A perforated piezo disc, 16 mm across and 0.7 mm thick, makes mist in a toy at 110 kHz. This ring must hold it, keep water from passing its edge, and yet let it vibrate. Along the outlet from the tank's back wall, the seat is an 18.1 mm bore with its floor at 1.5 mm; a nozzle's flat end closes it at 4.6 mm, and the disc belongs at 2.7 to 3.4 mm. A 6 mm wick touches the disc's middle from behind. The ring sits in water all its life, and 100,000 are needed a year.

A hard clamp would damp the disc, so the ring is soft silicone, which also stands constant water. It is a grommet: 18 mm outside, with an inner groove that takes the disc. The bore is 13.6 mm, so the lips hold only the outer 1.2 mm of the disc's rim and leave the rest free to vibrate, with ample room for the wick.

The seal comes from length. The seat leaves 3.1 mm, and the ring is moulded 3.6 mm long, so each lip is squeezed by 0.25 mm, from 1.45 to 1.2 mm. The squeeze is equal on both sides and keeps the disc at its place.

It is pressed in a two-part mould. The groove is an undercut, but silicone stretches enough to be stripped off the core.

The model, in CadQuery:

```python
"""Disc seal. A grommet: the disc floats in its groove. It is drawn as moulded, a little longer than its seat."""

import cadquery as cq

DISC_D, DISC_THICK, DISC_AT = 16, 0.7, 2.7  # along the outlet
SEAL_D, SEAL_BORE, SEAL_LIP, SEAL_SQUEEZE = 18, 13.6, 1.2, 0.25  # a lip on each face of the disc's rim, as fitted, and what each is squeezed by
SEAL_AT, SEAL_END = DISC_AT - SEAL_LIP, DISC_AT + DISC_THICK + SEAL_LIP

back, front = SEAL_AT - SEAL_SQUEEZE, SEAL_END + SEAL_SQUEEZE
disc = cq.Workplane("XY", origin=(0, 0, DISC_AT)).circle(DISC_D / 2).extrude(DISC_THICK)
seal = (
    cq.Workplane("XY", origin=(0, 0, back))
    .circle(SEAL_D / 2)
    .circle(SEAL_BORE / 2)
    .extrude(front - back)
    .cut(disc)
)

result = seal
```
